- The visible top of a toy quadcopter; it closes the body over motors and electronics and takes crashes.
- Datum: body centre, joint plane z 0, y forward; r runs along four diagonal arms.
- Lower shell's rim: 69 mm across the waist, 17.6 wide at r 88, pods of 16.2 radius at r 113.1. Its locating fingers rise 1.2 mm, 1.2 inside the rim.
- 1.4 mm self-tapping screws from below: r 48 and 83; r 102.5, 10 either side; (±19, −35.5). They reach z 4.1, or z 2.9 at r 102.5.
- Motors 8 mm across at r 100.1, tops at z 12.5, leads to z 16. They need air and mustn't climb out.
- Bearing tubes 5.7 across at r 113.1, up to z 11. Blades sweep above z 20.
- Wiring up to z 14 within 20 mm of the centre.
- Optional guards: a 1.7 mm screw 8.3 beyond each rotor axis; two pegs 5 beyond, 6.4 aside.
- 100,000 a year.

This is the face people see, so it is moulded in ABS with a 0.9 mm wall, and everything behind it is kept thin against sink marks. Ribs are 0.5 mm. The screw bosses along the arms and at the rear are cored up to the wall, with a ring round each where the wall drops to 0.7 mm.

The crown rises to z 18 over the wiring. Each motor gets a round cap to z 17, which clears the leads inside and leaves about 3 mm under the blades. Six slots 2 mm wide let air in, and a small rib 0.3 mm above the can keeps the motor down. Beside the cap the body drops to a low nose with a 6 mm hole for the bearing tube, funnelled underneath so four tubes enter together.

Slots and vents all open upward, so the mould needs no slides. Each pod end has a 4.6 mm socket with a screw pilot, and two peg holes for the guard.

The part in build123d (millimetres):

```python
"""Upper shell."""

from functools import cache
from math import atan2, cos, degrees, hypot, pi, radians, sin, sqrt, tan
from build123d import *

ROTOR_SPACING = 160
ARM = ROTOR_SPACING / sqrt(2)
ARM_ANGLES = {"front left": 135, "front right": 45, "rear right": -45, "rear left": -135}
WALL = 0.9
SHOW_RIB = 0.5
DRAFT, PIN_DRAFT, SKIN_DRAFT = 1, 0.6, 2
LEAD_IN = 0.3
KEEPER_GAP = 0.3  # over the motors, to the ribs that keep them in
WAIST_R, POD_R = 34.5, 16.2
WAIST_XY = WAIST_R / sqrt(2)
SKIN_SECTIONS = 44
SKIN_ROWS = [
    (0, WAIST_XY, WAIST_XY, 18, 0.61, 0.62, 15, 0.7, 0.71),
    (12, 29, 21, 17.4, 0.61, 0.55, 14.7, 0.7, 0.63),
    (23, 34.5, 18.6, 16, 0.6, 0.52, 13.9, 0.68, 0.6),
    (34, 41.5, 16.5, 14.1, 0.58, 0.52, 12.7, 0.66, 0.6),
    (46, 50.5, 14.4, 11.9, 0.58, 0.53, 11.3, 0.66, 0.6),
    (58, 60.5, 12.5, 10.1, 0.58, 0.54, 10, 0.66, 0.62),
    (70, 71, 10.8, 8.8, 0.58, 0.55, 9.1, 0.68, 0.64),
    (80, 80, 9.5, 8, 0.58, 0.56, 9.2, 0.7, 0.68),
    (88, 88, 8.8, 7.6, 0.58, 0.56, 11.3, 0.78, 0.76),
    (95, 95, 9.9, 7.4, 0.58, 0.56, 13.8, 0.88, 0.88),
    (101, 101, 12.6, 7.2, 0.58, 0.56, 14.5, 0.94, 0.94),
    (107, 107, 15.2, 7, 0.58, 0.56, 14.5, 0.95, 0.95),
    (ARM, ARM, POD_R, 7, 0.58, 0.56, 14.5, 0.95, 0.95),
]
DOME_TOP = SKIN_ROWS[0][3]
MODULE, PINION_TEETH, GEAR_TEETH = 0.3, 12, 75  # a stock pinion, without profile shift
MOTOR_OFFSET = MODULE * (PINION_TEETH + GEAR_TEETH) / 2
MOTOR_D = 8
MOTOR_L = 20
MOTOR_Z = -7.5
TUBE_D = 5.7
TUBE_TOP = 11
EAR_R, EAR_ANGLE, END_EAR_R = 14.6, 137, 13.55  # screws about each rotor axis; only the first two of EARS reach this shell
EARS = [(EAR_R, EAR_ANGLE), (EAR_R, -EAR_ANGLE), (END_EAR_R, 0)]
SCREW_D = 1.4
PROP_SCREW_D = 1.7
PILOT = 0.8
PILOT_DEPTH = 4.6
BOSS_D = 2 * SCREW_D
FOOT_ALONG, NECK_ALONG = 48, 83
ARM_SCREWS, REAR_SCREWS = [(FOOT_ALONG, 0), (NECK_ALONG, 0)], [(-19, -35.5), (19, -35.5)]
EAR_SCREWS = [(ARM + r * cos(radians(a)), r * sin(radians(a))) for r, a in EARS[:2]]
CAP_TOP, CAP_R, CAP_FLARE, CAP_EDGE_R, TOWER_FOOT = 17, 9, 3, 1.9, 3
CAP_SLOT_ANGLES, CAP_SLOT_W, CAP_SLOT_FROM, CAP_SLOT_SILL = (48, 90, 138), 2, 6.3, 12
NOSE_R, NOSE_FLARE, NOSE_EDGE_R, TUBE_PLAY = 4.9, 4, 1.1, 0.3
NOSE_FUNNEL = 0.4  # leads the shaft tube into its hole
GUARD_OUT, GUARD_D, GUARD_FLOOR, GUARD_PEG, GUARD_PEG_D = 8.3, 4.6, 3.7, (5, 6.4), 2.4  # an optional guard takes two pegs and a 1.7 mm screw
GUARD_SLEEVE_D, GUARD_SLEEVE_Z = 3.6, 2.5
POD_SLOT, POD_SLOT_W, POD_SLOT_SILL = [(-10.2, 11.5), (-7, 13.1), (-3.7, 14.1)], 1, 1.8
POD_LINE_R, POD_LINE_ANGLE = 14, 55
VENTS = [((52.3, 8.8), (48.7, 13.9)), ((55.3, 9), (52.4, 13.1)), ((58.2, 9.2), (56.2, 12.3)), ((61.1, 9.5), (59.8, 11.6))]
VENT_W, VENT_SILL = 0.8, 2.2
LINE_W, LINE_DEPTH = 0.6, 0.25
LINES = [
    [(-52.5, 63), (-44, 45), (-36, 31.5), (-26.5, 16), (-14, -0.5), (-1.5, -14.5), (12, -26.5), (25.5, -36), (39.5, -42.5), (52.5, -46), (59.5, -46.5)],
    [(62.5, 51), (45.5, 43), (30, 34.5), (14.5, 24.5), (-0.5, 12), (-14, -0.5), (-25, -13), (-33.5, -24.5), (-40.5, -37.5), (-44, -49.5), (-45.5, -58.5)],
]
GATE_D, GATE_RING_D, GATE_RING_DEPTH = 1.4, 2.6, 0.12
DOME_RING_R, DOME_RIB_H, KEEPER_L = 11, 1.5, 3
RELIEF_D, RELIEF_DEPTH = 4.4, 0.2  # a ring round each boss along the arms and at the rear thins the wall against sink marks
ON_FLOOR = (Align.CENTER, Align.CENTER, Align.MIN)


def arms():
    return PolarLocations(0, 4, start_angle=45)


def on_arms(places):
    return [Vector(p).rotate(Axis.Z, a) for a in ARM_ANGLES.values() for p in places]


def both_sides(x, y):
    return [(x, y), (x, -y)]


def post(d, z0, z1, draft=DRAFT, mode=Mode.ADD):
    """A round post or core pin, d across at z0, that widens by its draft toward z1."""
    h = abs(z1 - z0)
    radii = (d / 2, d / 2 + h * tan(radians(draft)))
    with Locations((0, 0, min(z0, z1))):
        if draft:
            Cone(*(radii if z1 > z0 else radii[::-1]), h, align=ON_FLOOR, mode=mode)
        else:
            Cylinder(d / 2, h, align=ON_FLOOR, mode=mode)


def slab(length, width, z0, z1, draft=PIN_DRAFT, corner=0, mode=Mode.ADD):
    """A rib or pad, length by width at z0, that widens by its draft toward z1."""
    with BuildSketch(Plane.XY.offset(z0), mode=Mode.PRIVATE) as plan:
        RectangleRounded(length, width, corner) if corner else Rectangle(length, width)
    add(extrude(plan.sketch, abs(z1 - z0), dir=(0, 0, z1 - z0), taper=-draft, mode=Mode.PRIVATE), mode=mode)


def bore(d, mouth, end, lead=LEAD_IN, angle=30):
    """A plain hole from the height of its mouth to that of its end, with a lead-in."""
    with BuildPart() as tool:
        post(d, mouth, end, 0)
        post(d, mouth + (lead if end > mouth else -lead), mouth, angle)
    add(tool.part, mode=Mode.SUBTRACT)


@cache
def skin_rates():
    """How fast each size changes at each row, on cubic splines that cross the waist and meet the pod without a crease."""
    first = [b - a for a, b in zip(*SKIN_ROWS[:2])]
    run, last = (first[1] - first[2]) / 2, ARM - SKIN_ROWS[-2][0]
    rates = [[first[0], run, -run, 0, 0, 1.2 * first[5], 0, 0, 1.2 * first[8]], *[[0] * 9] * (len(SKIN_ROWS) - 2), [last, last, *[0] * 7]]
    for k in [*range(1, len(SKIN_ROWS) - 1)] * 20:
        rates[k] = [(3 * (b - a) - p - q) / 4 for a, b, p, q in zip(SKIN_ROWS[k - 1], SKIN_ROWS[k + 1], rates[k - 1], rates[k + 1])]
    return rates


def skin_station(u):
    """The sizes at row number u, which may lie between two rows, and their rates."""
    k = min(int(u), len(SKIN_ROWS) - 2)
    t, ends = u - k, list(zip(*SKIN_ROWS[k:k + 2], *skin_rates()[k:k + 2]))
    return ([a + t * t * (3 - 2 * t) * (b - a) + t * (1 - t) ** 2 * p + t * t * (t - 1) * q for a, b, p, q in ends],
            [6 * t * (1 - t) * (b - a) + (1 - t) * (1 - 3 * t) * p + t * (3 * t - 2) * q for a, b, p, q in ends])


def skin_section(u, side, inset):
    """The curve from the rim to the ridge, above (side 1) or below (side -1) the parting line."""
    size, rate = skin_station(u)
    column = 3 if side > 0 else 6
    (height, across, rise), slope = size[column:column + 3], rate[column] / rate[0]
    inward = Vector(rate[2], -rate[1]).normalized()
    rim = Vector(size[1], size[2]) + inward * inset
    ridge = Vector(size[0], 0, height) + Vector(slope, 0, -1).normalized() * inset
    flank = rim + (inward * tan(radians(SKIN_DRAFT)) + Vector(0, 0, 1)) * rise * ridge.Z
    crown = ridge + Vector(rim.X - ridge.X, rim.Y, slope * (rim.X - ridge.X)) * across
    return Edge.make_bezier(*[(p.X, p.Y, side * p.Z) for p in (rim, flank, crown, ridge)])


@cache
def skin(side, inset=0):
    """One half of the X body, solid: a loft along each flank of each arm and a revolve round each pod's end."""
    stations = [(len(SKIN_ROWS) - 1) * sin(k * pi / 2 / SKIN_SECTIONS) ** 2 for k in range(SKIN_SECTIONS + 1)]
    sections = [skin_section(u, side, inset) for u in stations]
    flank = Shell.make_loft([Wire([s]) for s in sections]).face()
    pod_end = Face.revolve(sections[-1], -180, Axis((ARM, 0, 0), (0, 0, 1)))
    faces = [f.rotate(Axis.Z, a) for a in ARM_ANGLES.values() for f in (flank, flank.mirror(Plane.XZ), pod_end)]
    rim = [e for f in faces for e in f.edges() if e.length > 1 and abs((e @ 0.5).Z) < 1e-4]
    return Solid(Shell([*faces, Face(Wire(rim))])).fix()


def slanted_slots(ends, width):
    """Slots on both sides of an arm."""
    with BuildSketch() as plan:
        for (x0, y0), (x1, y1) in ends:
            with Locations(((x0 + x1) / 2, (y0 + y1) / 2)):
                SlotCenterToCenter(hypot(x1 - x0, y1 - y0), width, rotation=degrees(atan2(y1 - y0, x1 - x0)))
        mirror(about=Plane.XZ)
    return plan.sketch


def tower(inset):
    """The cap over a motor and the lower nose round the shaft tube, about the rotor axis."""
    with BuildPart() as cap:
        with Locations((-MOTOR_OFFSET, 0)):
            post(2 * (CAP_R - inset), CAP_TOP - inset, TOWER_FOOT, CAP_FLARE)
        fillet(cap.faces().sort_by(Axis.Z)[-1].edges(), CAP_EDGE_R - inset)
    with BuildPart() as nose:
        with BuildSketch(Plane.XY.offset(TOWER_FOOT)):
            SlotCenterPoint((-MOTOR_OFFSET / 2, 0), (0, 0), 2 * (NOSE_R - inset))
        extrude(amount=TUBE_TOP - inset - TOWER_FOOT, taper=NOSE_FLARE)
        fillet(nose.faces().sort_by(Axis.Z)[-1].edges(), NOSE_EDGE_R - inset)
        add(cap.part)
    return nose.part


@cache
def upper_body(inset=0):
    with BuildPart() as body:
        add(skin(1, inset))
        with arms(), Locations((ARM, 0)):
            add(tower(inset))
            with Locations((GUARD_OUT, 0)):
                post(GUARD_D + 2 * inset, GUARD_FLOOR - inset, TUBE_TOP, mode=Mode.SUBTRACT)
    return body.part


@cache
def upper_openings():
    """Vents, slots and holes of one arm."""
    with BuildPart() as cutters:
        extrude(Pos(0, 0, VENT_SILL) * slanted_slots(VENTS, VENT_W), TUBE_TOP, dir=(0, 0, 1), taper=-DRAFT)
        with BuildSketch(Plane((ARM, 0, POD_SLOT_SILL))):
            SlotArc(Edge.make_three_point_arc(*POD_SLOT), POD_SLOT_W)
            mirror(about=Plane.XZ)
        extrude(amount=TUBE_TOP, dir=(0, 0, 1))
        with BuildSketch(Plane((ARM - MOTOR_OFFSET, 0, CAP_SLOT_SILL))):
            with Locations(*[Rot(0, 0, s * a) for a in CAP_SLOT_ANGLES for s in (1, -1)]), Locations((CAP_SLOT_FROM, 0)):
                SlotOverall(CAP_R / 2, CAP_SLOT_W, align=(Align.MIN, Align.CENTER))
        extrude(amount=CAP_TOP)
        with Locations((ARM, 0)), Locations(*both_sides(*GUARD_PEG)):
            post(GUARD_PEG_D, GUARD_SLEEVE_Z, TUBE_TOP, PIN_DRAFT)
    return cutters.part


def on_dome(point, inset=0):
    return max((hit for hit, _ in skin(1, inset).find_intersection_points(Axis((point.X, point.Y, 0), (0, 0, 1)))), key=lambda p: p.Z)


def groove_section(point, across):
    """A V cutter that sinks into the dome at this point."""
    tip = on_dome(point) - Vector(0, 0, LINE_DEPTH)
    return Wire.make_polygon([tip, *(tip + (on_dome(point + across * s * LINE_W / 2) - tip) * 2 for s in (1, -1))])


def engraved_lines():
    """The two lines that cross on the dome, and the arc round each pod's end."""
    with BuildPart() as cutters:
        for points in LINES:
            line, stations = Edge.make_spline([Vector(p) for p in points]), [k / 60 for k in range(61)]
            add(Solid.make_loft([groove_section(line @ t, (line % t).rotate(Axis.Z, 90)) for t in stations]))
        rotor, outward = Vector(ROTOR_SPACING, ROTOR_SPACING) / 2, Vector(1, 0).rotate(Axis.Z, 45 - POD_LINE_ANGLE)
        arc = Solid.revolve(Face(groove_section(rotor + outward * POD_LINE_R, outward * 0.7)), 2 * POD_LINE_ANGLE, Axis(rotor, (0, 0, 1)))
        with PolarLocations(0, 4):
            add(arc)
    return cutters.part


@cache
def make_upper_shell():
    bosses = on_arms(ARM_SCREWS) + [Vector(p) for p in REAR_SCREWS]
    with BuildPart() as reliefs:
        with Locations(*bosses):
            post(RELIEF_D, 0, DOME_TOP, 0)
        add(skin(1, WALL - RELIEF_DEPTH), mode=Mode.INTERSECT)
    with BuildPart() as fittings:
        with BuildSketch(Plane.XY.offset(DOME_TOP)):
            with arms(), Locations((DOME_RING_R + SHOW_RIB / 2, 0)):
                Rectangle(FOOT_ALONG - DOME_RING_R, SHOW_RIB, align=(Align.MIN, Align.CENTER))
            Circle(DOME_RING_R + SHOW_RIB)
            Circle(DOME_RING_R, mode=Mode.SUBTRACT)
        extrude(amount=-DOME_TOP / 2, taper=PIN_DRAFT)
        add(skin(1, WALL + DOME_RIB_H), mode=Mode.SUBTRACT)
        with Locations(*bosses):
            post(BOSS_D, 0, DOME_TOP, PIN_DRAFT)
        with Locations(*on_arms(EAR_SCREWS)):
            post(BOSS_D, 0, TUBE_TOP / 2, PIN_DRAFT)
        with arms(), Locations((ARM, 0)):
            with Locations((GUARD_OUT, 0)):
                post(2 * PROP_SCREW_D, 0, GUARD_FLOOR)
            with Locations(*both_sides(*GUARD_PEG)):
                post(GUARD_SLEEVE_D, GUARD_SLEEVE_Z, TUBE_TOP)
            with Locations((MOTOR_D / 2 - 1 - MOTOR_OFFSET, 0)):  # keeps each motor in mesh
                slab(SHOW_RIB, KEEPER_L, CAP_TOP, MOTOR_Z + MOTOR_L + KEEPER_GAP, -PIN_DRAFT)
        add(upper_body(WALL / 2), mode=Mode.INTERSECT)
    with BuildPart() as shell:
        add(upper_body())
        add(upper_body(WALL), mode=Mode.SUBTRACT)
        add(reliefs.part, mode=Mode.SUBTRACT)
        add(fittings.part)
        with arms():
            add(upper_openings(), mode=Mode.SUBTRACT)
            with Locations((ARM, 0)):
                bore(TUBE_D + TUBE_PLAY, TUBE_TOP - WALL, CAP_TOP, NOSE_FUNNEL, 45)
            with Locations((ARM + GUARD_OUT, 0)):  # left free for the guard's screw
                bore(PILOT * PROP_SCREW_D, GUARD_FLOOR, 0)
        for at in bosses + on_arms(EAR_SCREWS):
            with Locations(at):  # cored up to the wall
                depth = on_dome(at, WALL).Z
                bore(PILOT * SCREW_D, 0, min(depth, PILOT_DEPTH))
                if depth > PILOT_DEPTH:
                    post(PILOT * SCREW_D, PILOT_DEPTH, depth, -PIN_DRAFT, mode=Mode.SUBTRACT)
        add(engraved_lines(), mode=Mode.SUBTRACT)
        for height, places in ((DOME_TOP, Locations((0, 0))), (CAP_TOP, PolarLocations(ARM - MOTOR_OFFSET, 4, start_angle=45))):  # gate marks
            with BuildSketch(Plane.XY.offset(height - GATE_RING_DEPTH)):
                with Locations(*places.local_locations):
                    Circle(GATE_RING_D / 2)
                    Circle(GATE_D / 2, mode=Mode.SUBTRACT)
            extrude(amount=1, mode=Mode.SUBTRACT)
    return shell.part


result = make_upper_shell()
```
